In each of a fuse switch's three busbar clamps, this part passes the screw's 5 kN to a copper foot 25 mm wide that lies on the bar, and also keeps a plastic cap, and with it the housing, on the bar. Measured down from the bar's top edge on the foot's front face, the screw's 7 mm end passes through at 4 mm under a 17 mm washer, a steel claw's cheeks stand 25.6 mm apart as far as 14 mm, and the cap has ledges flush with the foot on both sides of it, in a pocket 33.5 mm wide from 16.4 to 27.8 mm; the foot is flat from 6 mm above the edge to 30 mm below. The worst pull, 250 N on the open cover's handle 335 mm in front of the bars, loads the uppermost cap, 120 mm above the lowest, with 250 x 335 / 120 = 700 N forward; 60,000 a year.

One flat plate can do both jobs if it is narrow between the claw's cheeks and wide below them. The upper part is 22 mm wide and clears each cheek by 1.8 mm. From 16.6 mm down, 2.6 mm past the cheeks, two ears widen it to 33 mm and lie on the cap's ledges, 4 mm beyond the foot on each side.

The 700 N at the ears bends the plate at the washer's edge, 9.6 mm away. With a thickness of 3.42 mm the stress is 700 x 9.6 / (22 x 3.42² / 6) = 157 MPa, below the 235 MPa at which S235 yields, so no hardening is needed.

The hole is 7.4 mm, which gives the screw's end 0.2 mm all round. As everything is flat, the part is pierced and blanked in one stroke, with corners rounded to 1.7 mm, and then zinc plated.

The model, in OpenSCAD:

```openscad
// Pressure plate. Spreads the clamp screw's force over the strap's foot; its ears hold the hook cap, and so the base, to the busbar

$fn = 96;

CLAW_SCREW = -4;
DOG_D = 7;
PLATE_T = 3.42;
PLATE_HALF = 11;
PLATE_TOP = 6;
PLATE_EAR = 16.5;
PLATE_EAR_Y = [-27.6, -16.6];
PLATE_HOLE = DOG_D + 0.4;
eps = 0.01;

plate_half = [
    [PLATE_HALF, PLATE_TOP],
    [PLATE_HALF, PLATE_EAR_Y[1]],
    [PLATE_EAR, PLATE_EAR_Y[1]],
    [PLATE_EAR, PLATE_EAR_Y[0]]
];

// A polygon that is symmetric about x = 0, from its right half.
module twin(corners) {
    n = len(corners);
    polygon(concat(corners, [for (i = [n - 1 : -1 : 0]) [-corners[i][0], corners[i][1]]]));
}

// Rounds the inner corners, then the outer ones.
module rounded(r) {
    offset(r = r) offset(delta = -r)
        offset(r = -r) offset(delta = r)
            children();
}

module plate() {
    difference() {
        linear_extrude(PLATE_T)
            rounded(PLATE_T / 2)
                twin(plate_half);
        translate([0, CLAW_SCREW, -eps])
            cylinder(d = PLATE_HOLE, h = PLATE_T + 2 * eps);
    }
}

plate();
```
